All four wheels of a toy car use this rim, so we need 200,000 a year. Datum: the rim's outer face, depths measured inward.

The axle is plain 2 mm steel wire with 0.3 mm chamfers; its end lies 4 mm deep. A child pushes the rim on by hand against a table, and the axle's end must set its position. The hub has to end 10.4 mm deep, where it runs against a 4 mm spacer or a 4.8 mm boss.

A soft tyre goes over the rim from behind. It has a front recess of 21.2 mm bore, 1.9 mm deep, then a seat of 19.32 mm bore down to 6 mm depth. It must not slip.

A stalled motor puts 28 N mm on the axle. A hand on the car can load one wheel with 18 N. Indoor floors, and it should look like a racing wheel.

PP is tough enough for a wheel that gets banged about, and moulding gives the spokes for nothing. The widest part, a 21 mm lip, is at the front, so the tool opens behind it without slides.

The bore is blind and its floor is 4 mm deep, so the rim is pushed on until it bottoms. Only a 3 mm land, 1.95 mm across, grips the shaft; the rest is a 2.02 mm guide that widens with draft and keeps the wheel square. A full-length grip would be harder to push on. I estimate 90 N mm of hold against the 28 needed, to be tested.

Behind the lip is a 19.4 mm barrel with 15 ribs, 0.3 mm high. They stretch the tyre by about 3 % and drive it. Five forked spokes join barrel and hub, with legs about 0.75 mm wide. These are the weak spot under 18 N and need a test.

CAD program (CadQuery, mm):

```python
"""Rim. Five forked spokes in a dish, a knurled barrel for the tyre, and a blind hub that bottoms on the axle's end."""

import math
import cadquery as cq

LEAD_IN = 0.5
AXLE_D, AXLE_CHAMFER = 2, 0.3
DRAFT = 0.6
SLOPE = math.tan(math.radians(DRAFT))
RIM_D, RIM_LIP_BORE, RIM_LIP_L, RIM_STEP, RIM_EDGE = 21, 18.8, 1.9, 1, 0.3
BARREL_D, BARREL_BORE, BARREL_L, TYRE_SEAT_L = 19.4, 17.4, 6, 2.9
KNURLS, KNURL_W, KNURL_H = 15, 1, 0.3  # ribs on the barrel, which stretch the tyre by 3 % and drive it
SPOKES, SPOKE_W, SPOKE_TOP, SPOKE_BACK = 5, 0.75, 1.3, 2.9
FORK_ROOT, FORK_KNEE, FORK_HALF, FORK_MOUTH = 3.2, 5.8, 1.95, 1.6  # the opening of each forked spoke
GAP_ROOT = 4.4  # where the opening between two forks ends in a groove
DISH_R, DISH_DEPTH, DISH_BACK = 6.4, 2.7, 4
BADGE_D, BADGE_H = 2.4, 0.3
BOLT_D, BOLT_R, BOLT_FLOOR = 0.9, 2.3, 2.9  # mock wheel bolts
GROOVE_W, GROOVE_FROM = 0.5, 1.8
HUB_D, HUB_END, BORE_FLOOR = 4.2, 10.4, 4
BORE_D, BORE_CHAMFER = AXLE_D - 0.05, 0.3  # the rim grips the plain 2 mm axle on a short land, and goes on with under 100 N
GUIDE_D = AXLE_D + 0.02  # the rest of the bore only keeps the rim square
RIM_LAND = 3


def turned(corners):
    """A section through corners (radius, z), revolved about z."""
    return cq.Workplane("XZ").polyline(corners).close().revolve(360, (0, 0, 0), (0, 1, 0))


def guide(land, mouth):
    """Corners of a bore, from its land at the first height, through the drafted guide, to the lead-in at its mouth."""
    way, wide = math.copysign(1, mouth - land), GUIDE_D / 2 + abs(mouth - land) * SLOPE
    return [(BORE_D / 2, land), (GUIDE_D / 2, land + way * BORE_CHAMFER), (wide, mouth - way * BORE_CHAMFER), (BORE_D / 2 + BORE_CHAMFER, mouth)]


inner, past, pitch = BARREL_BORE / 2, BARREL_D / 2, 360 / SPOKES
fork = (
    cq.Workplane()
    .polyline([(FORK_ROOT, 0), (FORK_KNEE, -FORK_HALF), (past, -FORK_MOUTH), (past, FORK_MOUTH), (FORK_KNEE, FORK_HALF)])
    .close()
    .extrude(-BARREL_L)
    .edges("|Z").edges(">>X[1]").fillet(1.2)
    .edges("|Z").edges("<X").fillet(0.6)
)
cos, sin = math.cos(math.radians(pitch / 2)), math.sin(math.radians(pitch / 2))
flank = [(x * cos + y * sin, y * cos - x * sin)
         for x, y in ((FORK_KNEE - SPOKE_W / 3, FORK_HALF + SPOKE_W), (past + 1, FORK_MOUTH + SPOKE_W - 0.1))]
gap = (
    cq.Workplane()
    .polyline([(GAP_ROOT, -GROOVE_W / 2), *flank, *[(x, -y) for x, y in flank[::-1]], (GAP_ROOT, GROOVE_W / 2)])
    .close()
    .extrude(-BARREL_L)
)
groove = (
    cq.Workplane()
    .box(GAP_ROOT - GROOVE_FROM, GROOVE_W, BOLT_FLOOR, centered=(False, True, False))
    .translate((GROOVE_FROM, 0, -BOLT_FLOOR))
)
bolts = cq.Workplane().polarArray(BOLT_R, 0, 360, SPOKES).circle(BOLT_D / 2).extrude(-BOLT_FLOOR)

# dish and hub
barrel_middle = (BARREL_D + BARREL_BORE) / 4
rim = turned([(0, BADGE_H - DISH_DEPTH), (BADGE_D / 2 - BADGE_H, BADGE_H - DISH_DEPTH), (BADGE_D / 2, -DISH_DEPTH), (DISH_R, -SPOKE_TOP),
              (barrel_middle, -SPOKE_TOP), (barrel_middle, -SPOKE_BACK), (DISH_R, -SPOKE_BACK),
              (HUB_D / 2 + (HUB_END - DISH_BACK) * SLOPE, -DISH_BACK), (HUB_D / 2, -HUB_END),
              *guide(-BORE_FLOOR - AXLE_CHAMFER - RIM_LAND, -HUB_END)[::-1], (BORE_D / 2, -BORE_FLOOR), (0, -BORE_FLOOR)])
for i in range(SPOKES):
    rim = rim.cut(fork.rotate((0, 0, 0), (0, 0, 1), i * pitch))
    for tool in (gap, groove):
        rim = rim.cut(tool.rotate((0, 0, 0), (0, 0, 1), (i + 0.5) * pitch))
rim = rim.cut(bolts)

# lip and barrel
barrel = turned([(inner, -RIM_STEP), (RIM_LIP_BORE / 2, -RIM_STEP), (RIM_LIP_BORE / 2, 0), (RIM_D / 2, 0), (RIM_D / 2, -RIM_LIP_L),
                 (past, -RIM_LIP_L), (past, -RIM_LIP_L - TYRE_SEAT_L), (past - LEAD_IN / 2, -BARREL_L),
                 (inner + (BARREL_L - SPOKE_BACK) * SLOPE, -BARREL_L), (inner, -SPOKE_BACK)])
rim = rim.union(barrel.faces(">Z").edges().fillet(RIM_EDGE))
knurl = (
    cq.Workplane("XZ")
    .polyline([(past - LEAD_IN, -RIM_LIP_L), (past + KNURL_H, -RIM_LIP_L), (past + KNURL_H - TYRE_SEAT_L * SLOPE, -RIM_LIP_L - TYRE_SEAT_L),
               (past - LEAD_IN, -BARREL_L)])
    .close()
    .extrude(KNURL_W / 2, both=True)
)
for i in range(KNURLS):
    rim = rim.union(knurl.rotate((0, 0, 0), (0, 0, 1), i * 360 / KNURLS))

result = rim
```
